Seven joint drives a year, for a walking robot, need a part that passes the gear's axial thrust, roughly 120 N, from the hub of the wave generator to a small ball bearing, so that the motor's own bearings stay free of it. With the hub's end face as datum, the 6 × 13 × 5 mm bearing lies 13.6 to 18.6 mm beyond it on the same axis, its outer ring in a seat into which it must be pushed with this part already fitted. The hub is 20.9 mm across; a motor shaft of 6 mm in some drives and 8 mm in others stands 1.3 mm out of it and must not be touched. Hub and part turn together at motor speed.

The force has to pass round the end of the motor shaft. I give the pin a 12 mm head with a recess of 9 mm diameter and 2 mm depth. The head bears on the hub as a ring, and even the 8 mm shaft has 0.5 mm of room all round and 0.7 mm at its tip. One pin then suits both motors.

The other end is a 6.005 mm journal, pressed into the bearing's inner ring, with a 7.5 mm stem as its shoulder. That shoulder touches only the inner ring. The slim stem also leaves space for a split sleeve under the head, which pushes on the outer ring when the bearing goes into its seat. No assembly force then passes through the balls.

The pin is turned from stainless bar, 18.6 mm long. Inside its chamfer the contact ring has 38 mm², so 120 N presses with about 3.2 MPa.

The model, in build123d:

```python
"""Thrust pin 20. It clears the thicker shaft of the hip roll too.

The hub's end face lies at z = -4.7, and the pin reaches down from it to z = -23.3; z = 0 is the seat of the gear's circular spline.
"""

from build123d import *

TIGHT = 0.01  # k5 and N7 on the seats of pressed bearing rings
SMALL_BEARINGS = {"684": (4, 9, 4), "MR126": (6, 12, 4), "686": (6, 13, 5), "688": (8, 16, 5)}
GEAR_20 = dict(od=70, width=7.5, pcd=62, count=12, screw=3, pitch_d=50.8, cup=21.3, boss=32, boss_t=4.3, bore=16, boss_pcd=24, boss_count=8, boss_screw=5, hub=20.9, hub_h=4.7, shaft=6, ratio=160, front="686", rear="686")
GEAR_20H = GEAR_20 | dict(shaft=8, key=(2, 10, 0.8), front="688")  # the high-torque set of the hip roll; a key is (width, length, height over the shaft)
CUP_PILOT_H = 3
THRUST_HEAD_H = 3.5
THRUST_RECESS_H = 2
WAYS = {"+x": (1, 0, 0), "-x": (-1, 0, 0), "+y": (0, 1, 0), "-y": (0, -1, 0), "+z": (0, 0, 1), "-z": (0, 0, -1)}
HERE = Location()


def direction(frame, way):
    return (frame * Pos(WAYS.get(way, way))).position - frame.position


def turned(*profile, mode=Mode.ADD, at=HERE):
    """Revolves a profile of (diameter, z) about z; a third number chamfers that corner."""
    with BuildSketch() as sketch:
        Polygon(*[(d / 2, z) for d, z, *_ in profile], align=None)
        for d, z, *size in profile:
            if size:
                chamfer(sketch.vertices().sort_by_distance((d / 2, z))[0], size[0])
    revolve(at * Plane.XZ.location * sketch.sketch, axis=Axis(at.position, direction(at, "+z")), mode=mode)


gear = GEAR_20H

(bore, _, width), seat, top = SMALL_BEARINGS[gear["rear"]], CUP_PILOT_H - gear["cup"], -gear["hub_h"]
journal, stem, head, recess = bore + TIGHT / 2, bore + 1.5, gear["shaft"] + 4, gear["shaft"] + 1  # k5 on so small a journal
with BuildPart() as pin:
    turned((0, seat - width), (journal, seat - width, 0.3), (journal, seat), (stem, seat), (stem, top - THRUST_HEAD_H), (head, top - THRUST_HEAD_H), (head, top, 0.3),
           (recess, top), (recess, top - THRUST_RECESS_H), (0, top - THRUST_RECESS_H))

result = pin.part
```
